Double-acting piston for a gripper that runs on 2.5 to 8 bar. Datum: its axis, with z from the finger faces; sizes for the top position.

- Bore: oval, 115 x 75, 40 between centres, hard anodised; floor at z 44.6.
- Travel: 25 mm down. The lower stop is a 36 mm boss round the rod, its top at z 52.6.
- Rod: 24.94 mm, end face at z 77.6, with a 15 mm socket 4.5 deep that also holds an 11 x 2 O-ring. M10 x 25 countersunk screw.
- Cover: inner face at z 82, with a round 48 mm pocket up to z 84.5.
- Magnetic switches run in slots at y ±44.3, beside x 0.
- Force at 8 bar: 5,930 N down, 5,540 N up.
- Nitrile seals and grease, 5 to 60 °C.
- 1,000 a year.

The piston has to drop over the boss, so its underside has a 38 mm recess, 7.5 mm deep. The floor of the recess lands on the boss and leaves the rim 0.5 mm above the bore's floor.

I mill it from 7075-T6 plate and hard anodise it like the bore. The rim is 11.5 mm thick and runs 0.1 mm clear all round. Its groove is 3 mm deep, so a 3.53 mm X-ring is squeezed by 12 percent. A standard round ring of 91.67 mm bore stretches about 3 percent into the oval.

Above the recess a 46 mm hub gives 6.5 mm of metal for the screw's countersink, which is 5.9 mm deep. It rises 2.1 mm into the cover's pocket and stops 0.4 mm short. A 3 mm pilot centres the piston in the rod and closes in the O-ring.

Two magnets are bonded into 8.2 mm pockets at y ±29, one towards each pair of switch slots.

CAD program (CadQuery, mm):

```python
"""Piston."""

import cadquery as cq

CLEARANCE = {3: 3.4, 6: 6.6, 10: 11}
LEAD_IN = 0.5
BORE_L, BORE_W, BORE_FLOOR_T = 115, 75, 3
STROKE = 25
ROD_GUIDE_L = 11
OVAL_SPAN = BORE_L - BORE_W
JAW_STEP_Z = 2.6
WEDGE_H = 14
PILOT_D = 15
PILOT_L = 3
PILOT_PLAY = 0.04
WEDGE_TOP_Z = JAW_STEP_Z + STROKE
WEDGE_BASE_Z = WEDGE_TOP_Z + WEDGE_H  # upper stop: the wedge on the rod's lower end meets the housing here
BORE_END_Z, BOSS_Z = WEDGE_BASE_Z + BORE_FLOOR_T, WEDGE_BASE_Z + ROD_GUIDE_L
ROD_END_Z = BOSS_Z + STROKE
PISTON_T = 11.5
PISTON_PLAY = 0.1
END_GAP = 0.5
SEAL_GROOVE_DEPTH = 3
SEAL_GROOVE_W = 4.2
RECESS_D = 38
RECESS_R = 1
HUB_D = 46
HUB_T = 6.5
PISTON_SINK_D = 22.8
MAGNET_Y = 29
MAGNET_H = 3
MAGNET_SEAT_D = 8.2
PISTON_Z = BORE_END_Z + END_GAP + STROKE
HUB_Z = ROD_END_Z + HUB_T
HUB_H = HUB_Z - PISTON_Z - PISTON_T
SEAL_Z = PISTON_Z + PISTON_T / 2
PISTON_W = BORE_W - 2 * PISTON_PLAY
SIDES = (1, -1)


def oval(width, z):
    """The bore's outline at another width and height."""
    return cq.Workplane("XY", origin=(0, 0, z)).slot2D(OVAL_SPAN + width, width)


part = oval(PISTON_W, PISTON_Z).extrude(PISTON_T).faces("|Z").edges().chamfer(LEAD_IN)
seal_groove = (
    oval(BORE_W, SEAL_Z)
    .extrude(SEAL_GROOVE_W / 2, both=True)
    .cut(oval(PISTON_W - 2 * SEAL_GROOVE_DEPTH, SEAL_Z).extrude(SEAL_GROOVE_W, both=True))
)
part = part.cut(seal_groove)

# Hub and recess; open, the floor of the recess stops on the rod boss
hub = cq.Workplane("XY", origin=(0, 0, PISTON_Z + PISTON_T)).circle(HUB_D / 2).extrude(HUB_H)
recess = (
    cq.Workplane("XY", origin=(0, 0, PISTON_Z))
    .circle(RECESS_D / 2)
    .extrude(ROD_END_Z - PISTON_Z)
    .faces(">Z")
    .edges()
    .fillet(RECESS_R)
)
part = (
    part.union(hub)
    .cut(recess)
    .faces("<Z")
    .edges(cq.selectors.RadiusNthSelector(0))
    .chamfer(LEAD_IN)
)

# Pilot that centres the piston in the rod's end, the screw's countersunk hole, and the magnets' pockets
pilot = (
    cq.Workplane("XY", origin=(0, 0, ROD_END_Z - PILOT_L))
    .circle((PILOT_D - PILOT_PLAY) / 2)
    .extrude(PILOT_L)
)
result = (
    part.union(pilot)
    .faces(">Z")
    .workplane(origin=(0, 0, 0))
    .cskHole(CLEARANCE[10], PISTON_SINK_D, 90)
    .faces("<Z")
    .workplane(origin=(0, 0, 0))
    .pushPoints([(0, s * MAGNET_Y) for s in SIDES])
    .hole(MAGNET_SEAT_D, MAGNET_H)
)
```
